A lip seal spins round a soft aluminium tube in a robot joint and keeps gear grease out of the hollow motor shaft, through which it would reach the brake and the encoders. This piece gives the lip something durable to run on.

Positions are measured rearward from a shoulder on the tube:
- tube Ø21, with a 0.6 mm fillet at the shoulder;
- seal for a 24 mm shaft, its lip touching at about 2.3 mm and its body ending at 5.05 mm;
- end of the motor shaft, which must not be touched, at 6.25 mm.

The seal turns at up to 2,592 rpm in grease. At assembly the tube is pushed rearward through it, against the lip. No grease may creep under the piece. Make 600 a year.

The lip rubs at π × 0.024 × 2,592 / 60 = 3.3 m/s, which would wear aluminium. The sleeve is therefore 100Cr6, turned from tube with grinding stock, hardened to 60 HRC and ground. The track is plunge-ground because a traversing wheel can leave a fine spiral that pumps grease past the lip.

It is 5.5 mm long and stops 0.75 mm short of the motor shaft. The track is Ø24. Over the rear 1.8 mm it tapers to Ø22.6, so the lip is opened gradually as the tube goes in. Full diameter begins 1.4 mm before the lip's running line.

The bore is Ø21.05. Its 0.05 mm of play holds retaining compound, which fixes the sleeve and seals under it. A 0.6 mm chamfer clears the tube's fillet, so the end face seats on the shoulder.

CAD program (CadQuery, mm):

```python
"""Seal sleeve. The hard, plunge-ground track for the tube's seal. Its taper leads it in under the lip.

The part is built with z = 0 at its rear, tapered end and z pointing forward, so the tube's shoulder lies at z = 5.5.
The Z_ names are heights over the actuator's rear face.
"""

import cadquery as cq

BOND = 0.05  # room for retaining compound
HUB_H = 6
COVER_H, HOUSING_H, BRIM_T, RING_H, STAGE_H = 21, 40.5, 2.5, 15.5, 13
Z_SEAM = HUB_H + COVER_H
Z_BRIM = Z_SEAM + HOUSING_H
Z_RING = Z_BRIM + BRIM_T
Z_RING_FACE = Z_RING + RING_H
Z_FACE = Z_RING_FACE + STAGE_H
FLANGE_H = 9
Z_FLANGE = Z_FACE - FLANGE_H
SPLINE_T = 3.5
SPLINE_PILOT_H = 2.5
SPLINE_H = 11.5
Z_INNER_FACE = Z_FLANGE - SPLINE_T
Z_SPLINE = Z_INNER_FACE - SPLINE_PILOT_H
TUBE_SEAL = (24, 30, 4)
TUBE_D = 21
TUBE_FILLET = 0.6
TUBE_RIM_GAP = 0.25  # between the tube's shoulder and the gear ring behind it
SLEEVE_L, SLEEVE_NOSE_D, SLEEVE_TAPER = 5.5, 22.6, 1.8
Z_TUBE_RIM = Z_SPLINE + SPLINE_H + TUBE_RIM_GAP
Z_SLEEVE = Z_TUBE_RIM - SLEEVE_L
SLEEVE = [
    (SLEEVE_NOSE_D, Z_SLEEVE), (TUBE_SEAL[0], Z_SLEEVE + SLEEVE_TAPER), (TUBE_SEAL[0], Z_TUBE_RIM),
    (TUBE_D + BOND, Z_TUBE_RIM), (TUBE_D + BOND, Z_SLEEVE)]


def section(points, datum=0):
    """A half section in the XZ plane, with the height datum at the origin."""
    return cq.Workplane("XZ").polyline([(d / 2, z - datum) for d, z in points]).close()


sleeve = (
    section(SLEEVE, Z_SLEEVE)
    .revolve(360, (0, 0), (0, 1))
    .faces(">Z")
    .edges(cq.selectors.RadiusNthSelector(0))
    .chamfer(TUBE_FILLET)
)

result = sleeve
```
